Short stiffeners are wanted under a 6 mm steel deck, to divide the bays above the axles of a rail cart. Each one spans between two upright faces 163.5 mm apart: a beam or end wall on one side, a tube 60 mm deep on the other.

A load's foot, 100 x 100 mm with 4.9 kN, may stand right over the middle of one. The gearbox below comes up to 69 mm under the deck. The welds that join the deck to the neighbouring members run along both ends, in the corner under the deck, and must not be broken. The frame is welded upside down, then blasted and painted. Each cart takes eight, so 480 a year.

A strip of 6 mm S235 on edge is enough, laser-cut and welded to the deck and to both end faces.

At 50 mm high it ends 10 mm above the tube's lower edge, which leaves room for its end weld, and stays 19 mm clear of the gearbox. Taken as a simple beam without help from the deck, it sees 2.45 kN x 56.7 mm = 139 N m. Over 6 x 50² / 6 = 2.5 cm³ that makes 56 MPa.

Both upper corners are cut off by 12 mm. The deck's welds pass through these openings in one run, where a square corner would sit on them and hold the rib off the deck. The rib is symmetrical end for end, so either end may meet the tube. It can still be set upside down: the welder must put the cut corners against the deck, which lies at the bottom while the frame is welded.

The part in build123d (millimetres):

```python
"""Deck rib."""

from build123d import *

DECK, PLATE, OVERHANG = 1200, 6, 8
OUTER = DECK / 2 - OVERHANG
INNER = OUTER - PLATE
CROSS_Y, CROSS_T = 215, 8
BAY_Y = CROSS_Y + CROSS_T / 2
TUBE_Y = (BAY_Y + INNER) / 2
TUBE_W = 40
RIB_L = TUBE_Y - TUBE_W / 2 - BAY_Y
RIB_H = 50
SCALLOP = 12
HANG = (Align.CENTER, Align.MAX)

with BuildPart() as rib:
    with BuildSketch() as outline:
        Rectangle(RIB_L, RIB_H, align=HANG)
        chamfer(outline.vertices().group_by(Axis.Y)[-1], SCALLOP)
    extrude(amount=PLATE)

result = rib.part
```
